- Holds the gears of a strip feeder: 25 N m out, 50 at peak. Grease filled, in dust. 60 a year.
- Datum: y is the clamp's axis, z up; the output axis runs along x at y = 0, z = -14.
- Worm along y at x = 6.2, z = 26; thrust 1.6 kN. Bearings 28 x 8 mm start at y = -69 and 36. A retainer with three M4 on radius 19.5 sits at y = -70. The rear bearing must be backed from behind during pressing.
- Wheel, 66.3 mm, enters from +x. Bearing 42 x 12 at x = -48 to -36; the other sits in a cover with a 70 mm pilot, seated at x = 62, four M6 on radius 43.
- 56 mm spur wheel at y = -84 to -74.
- Motor cover at y = -92: 92 mm pilot, four M6 on radius 56.
- 128 mm clamp ring, y = -92 to -70; its M6 stop screw, below, allows 4° each way.
- Foot above z = 87.

The wheel and worm need a closed room behind a 70 mm mouth, which is awkward to mill from solid. Sixty a year pay for a pattern but not for a die, so it is sand cast in A356 on one core, with 7 mm walls.

The mould parts at y = 0, through the output axis. The round barrel draws from both halves, and the drum tapers 1.5° each way from its widest point.

Machining follows the gears. The worm's two seats are one 28 mm bore from the motor's side, so they line up. The 70 mm mouth and the far 42 mm seat are bored together from the output side. A 12 mm partition keeps the spur wheel's chamber apart and takes the retainer's threads.

Behind the worm an M20 x 1.5 hole lets an anvil back the rear bearing, and is then plugged. A 15 mm pocket under the clamp seat lets the 6 mm stop screw swing 4° each way. An M8 hole under the barrel is for grease.

CAD program (CadQuery, mm):

```python
"""Gearbox housing."""

from math import cos, radians, sin, sqrt, tan
import cadquery as cq


def both(size, middle=0):
    return middle - size, middle + size


def polar(radius, angles):
    return [(radius * cos(radians(a)), radius * sin(radians(a))) for a in angles]


PITCH = {3: 0.5, 4: 0.7, 5: 0.8, 6: 1, 8: 1.25, 10: 1.5, 12: 1.75, 16: 2, 18: 2.5, 20: 2.5}
TAP_DRILL = {3: 2.5, 4: 3.3, 5: 4.2, 6: 5, 8: 6.8, 10: 8.5, 12: 10.2, 16: 14}
BEARING = {"623": (3, 10, 4), "6001": (12, 28, 8), "6002": (15, 32, 9), "6004": (20, 42, 12), "7001": (12, 28, 8), "7201": (12, 32, 10)}
LEAD_IN = 0.5
DRILL_POINT = 140
CORE_SIDE = 0.2  # air between a turning part and the face beside it
ROLL_SWING = 4
SEAT_D, SEAT_Y, DRUM_D, DRUM_BACK, DRUM_ROUND, CAST_WALL, DRAFT = 128, (-92, -70), 133, 62, 30, 7, 1.5
BARREL_D, BARREL_END, BARREL_NECK, FEED_Z = 116, 62, 70, -14
MOTOR_X = -18
FLANGE_BOLTS, FLANGE_SCREWS = polar(56, (-45, 45)), polar(56, (135, 225))
SPUR_M = 1
PINION_Z = 17
SPUR_Z = 54
WORM_M = 1.25
WHEEL_Z = 50
WORM_PD = 17.5
WHEEL_PD = WORM_M * WHEEL_Z
WORM_CENTRES = (WHEEL_PD + WORM_PD) / 2
WORM_Z = FEED_Z + WORM_CENTRES
WORM_X = MOTOR_X + sqrt((SPUR_M * (PINION_Z + SPUR_Z) / 2) ** 2 - WORM_Z**2)
CHAMBER_D, WHEEL_ROOM_D, PARTITION_Y, WORM_REAR = 92, 62, -58, 36
WORM_PLUG_D = 20
WORM_PLUG_HOLE = 16
RETAINER_SCREWS = polar(19.5, (90, 210, 330))
LEFT_BEARING_X = -48
COVER_SCREWS = polar(43, (45, 135, 225, 315))
PLUG_X, GATE_FLAT = 34, 67.5


def block(x, y, z):
    return cq.Workplane("XY").box(x[1] - x[0], y[1] - y[0], z[1] - z[0], centered=False).translate((x[0], y[0], z[0]))


def chamfered(points):
    """The corners (r, z) of a half section given as (d, z), with each (d, z, chamfer) cut off."""
    corners = []
    for before, point, after in zip(points[-1:] + points[:-1], points, points[1:] + points[:1]):
        here = cq.Vector(point[0] / 2, point[1])
        cuts = [here + (cq.Vector(n[0] / 2, n[1]) - here).normalized() * point[2] for n in (before, after)] if len(point) > 2 else [here]
        corners += [(c.x, c.y) for c in cuts]
    return corners


def spun(points):
    """The solid of a half section about z."""
    return cq.Workplane("XZ").polyline(chamfered(points)).close().revolve(360, (0, 0, 0), (0, 1, 0)).val()


def turned(points, place):
    """Revolves a half section, given as diameters and levels, about the normal of a plane."""
    return cq.Workplane(obj=spun(points).moved(place.location))


def hole(face, d, depth, blind=False, thread=0, bore=None, lead=0):
    """Holes into the face from the points on its workplane. thread: its pitch; bore: a counterbore's diameter and depth; lead: a chamfer."""
    if bore:
        mouth = [(bore[0], 0), (bore[0], -bore[1]), (d, -bore[1])]
    elif lead:
        mouth = [(d + 2 * lead, 0), (d, -lead)]
    else:
        mouth = [(d, 0)]
    core, end = (TAP_DRILL[d], depth + 2 * thread) if thread and blind else (d, depth)
    floor = [(core, -depth), (core, -end)] if core < d else []
    point = core / 2 / tan(radians(DRILL_POINT / 2)) if blind else 0
    tool = spun([(0, 0), *mouth, (d, -depth), *floor, (0, -end - point)])
    return face.eachpoint(lambda place: tool.moved(place), True)


def tapped(face, m, depth, blind=False):
    return hole(face, m, depth, blind, thread=PITCH[m])


def seat(face, d, depth):
    return hole(face, d, depth, lead=LEAD_IN)


CLAMP_Y = SEAT_Y[0] + CORE_SIDE, SEAT_Y[1]
WORM = cq.Plane((WORM_X, 0, WORM_Z), (1, 0, 0), (0, 1, 0))
FEED = cq.Plane((0, 0, FEED_Z), (0, 1, 0), (1, 0, 0))
STOP_HOLE_D = round(6 + SEAT_D * sin(radians(ROLL_SWING)))  # the clamp's set screw swings in it


def drum(front, back, radius, corner):
    """The round body about the motor's direction, widest at the parting, y = 0."""
    slope = tan(radians(DRAFT))
    widest = radius - SEAT_Y[1] * slope
    return (
        cq.Workplane("XY")
        .polyline([(0, front), (radius + (front - SEAT_Y[1]) * slope, front), (widest, 0), (widest - back * slope, back), (0, back)])
        .close()
        .revolve(360, (0, 0, 0), (0, 1, 0))
        .faces(">Y")
        .edges()
        .fillet(corner)
    )


def gearbox_casting(front=SEAT_Y[0], right=BARREL_END):
    barrel = turned([(0, -34), (BARREL_D - 30, -28), (BARREL_D, -10), (BARREL_D, right), (0, right)], FEED)
    return drum(front, DRUM_BACK, DRUM_D / 2, DRUM_ROUND).union(barrel)


def gearbox_room():
    barrel = [(0, -10), (BARREL_D - 2 * CAST_WALL - 4, -10), (BARREL_D - 2 * CAST_WALL, 0), (BARREL_D - 2 * CAST_WALL, BARREL_END - 20), (0, BARREL_END - 20)]
    boss, floor = LEFT_BEARING_X + 12, LEFT_BEARING_X - 6
    feed_boss = [(0, -75), (62, -75), (56, boss, 2), (35, boss), (33, floor, 4), (0, floor)]
    worm_boss = [(0, WORM_REAR + 13), (20, WORM_REAR + 13, 3), (22, WORM_REAR), (42, WORM_REAR, 2), (44, DRUM_BACK), (0, DRUM_BACK)]
    return (
        drum(PARTITION_Y, DRUM_BACK - CAST_WALL, DRUM_D / 2 - CAST_WALL, DRUM_ROUND - CAST_WALL)
        .intersect(block((-80, BARREL_END - 20), both(80), both(80)))
        .union(turned(barrel, FEED))
        .cut(turned(feed_boss, FEED))
        .cut(turned(worm_boss, WORM))
        .faces("<Y")
        .edges()
        .fillet(3)
    )


seat_depth = SEAT_Y[1] - SEAT_Y[0]
flange = cq.Workplane("XZ", origin=(0, SEAT_Y[0], 0))
worm_face = cq.Workplane("XZ", origin=(WORM_X, SEAT_Y[1], WORM_Z))
barrel_face = cq.Workplane("YZ", origin=(BARREL_END, 0, FEED_Z))

housing = (
    gearbox_casting()
    .cut(gearbox_room())
    .cut(flange.circle((DRUM_D + 10) / 2).circle(SEAT_D / 2).extrude(-seat_depth))
    .cut(cq.Workplane("XZ", origin=(0, SEAT_Y[0], 0)).circle(CHAMBER_D / 2).extrude(-seat_depth))
    .cut(cq.Workplane("XZ", origin=(WORM_X, SEAT_Y[0], WORM_Z)).circle(WHEEL_ROOM_D / 2).extrude(-seat_depth))
    .cut(seat(worm_face, BEARING["7001"][1], WORM_REAR + BEARING["7001"][2] - SEAT_Y[1]))
    .cut(tapped(worm_face.pushPoints(RETAINER_SCREWS), 4, PARTITION_Y - SEAT_Y[1]))
    .cut(tapped(flange.pushPoints(FLANGE_BOLTS + FLANGE_SCREWS), 6, 14, blind=True))
    .cut(block((BARREL_END, DRUM_D), (-BARREL_D / 2 - 2, DRUM_D), both(DRUM_D + 10)))
    .cut(block((-DRUM_D, -GATE_FLAT), both(DRUM_D), both(DRUM_D)))  # where the casting's gate is milled off
    .cut(seat(barrel_face, BARREL_NECK, 20))
    .cut(hole(cq.Workplane("YZ", origin=(LEFT_BEARING_X + 12, 0, FEED_Z)), BEARING["6004"][1], 12))
    .cut(tapped(barrel_face.pushPoints(COVER_SCREWS), 6, 14, blind=True))
    .cut(hole(cq.Workplane("YX", origin=(0, sum(CLAMP_Y) / 2, -SEAT_D / 2)), STOP_HOLE_D, 5, blind=True))
    .cut(hole(cq.Workplane("YX", origin=(PLUG_X, 0, FEED_Z - BARREL_D / 2)), 8, 13, bore=(14, 1.5)))  # grease plug
    .cut(hole(cq.Workplane("ZX", origin=(WORM_X, DRUM_BACK, WORM_Z)), WORM_PLUG_D, WORM_PLUG_HOLE))
)

result = housing
```
